A small motor spins a sensor head through a round belt, and this is the pulley on the motor. Measure from the plate's underside, against which the motor's face lies.

- Shaft: 2 mm across, plain, ends at 9 mm.
- Belt: polyurethane, 1.2 mm round, running at 7.5 mm. The head's pulley has a 70 mm pitch diameter, 56 mm away.
- The head must turn at 300 rpm and the motor gives up to 3,100 rpm; leave it about a quarter of that in hand.
- The plate is 2 mm thick. Screw heads stand on it up to 4.1 mm, no closer than 8.5 mm to the shaft's axis.
- Stall torque at the head is 0.02 N m.

A wobbling belt shows up as errors in the map, so the pulley must run true. It is never removed. Yearly need: 50,000.

A pitch diameter of 9 mm gives 70 / 9 = 7.8, so the motor runs at 2,330 rpm and keeps some speed in hand. I turn the pulley from free-cutting brass bar. Groove and bore are cut in one clamping, so they share an axis, and the bore is then reamed. Brass also keeps its grip on a plain shaft, where plastic can creep.

The bore is 1.98 mm, a press fit 0.02 mm tight. Stall needs 20 / 7.8 = 2.6 N mm, which is only 2.6 N at the shaft's surface.

The groove is a 60° vee. The belt touches both flanks and stays 0.15 mm off the bottom, so it wedges and resists slipping. Rims of 10.6 mm diameter keep it in.

The body runs from 4.5 to 9.5 mm, clear of the plate, and grips 4.5 mm of the shaft.

The part in CadQuery (millimetres):

```python
"""Lidar pulley, about the motor shaft's axis. The plate's underside lies at z = 60."""

import math
import cadquery as cq

LIDAR_MOTOR = (32, 17.5, 6.4, 1.7, 2, 9, 22, 2.5)  # size 500
BELT_D = 1.2
BELT_Z = 67.5
SMALL_PULLEY = 9
PULLEY_FACES = (-3, 2)
PULLEY_GRIP = 0.02


def slope(angle):
    return math.tan(math.radians(angle))


def belt_groove(pitch_d):
    """The corners of a vee groove for the round belt, from below upward."""
    r, deep = pitch_d / 2, BELT_D
    return [
        (r + 0.8, BELT_Z - (deep + 0.8) * slope(30)),
        (r - deep + 0.45, BELT_Z - 0.45 * slope(30)),
        (r - deep + 0.45, BELT_Z + 0.45 * slope(30)),
        (r + 0.8, BELT_Z + (deep + 0.8) * slope(30)),
    ]


r, bore = SMALL_PULLEY / 2 + 0.8, (LIDAR_MOTOR[4] - PULLEY_GRIP) / 2
low, high = (BELT_Z + face for face in PULLEY_FACES)
pulley = (
    cq.Workplane("XZ")
    .polyline([(bore, low), (r, low), *belt_groove(SMALL_PULLEY), (r, high), (bore, high)])
    .close()
    .revolve(360, (0, 0, 0), (0, 1, 0))
)

result = pulley
```
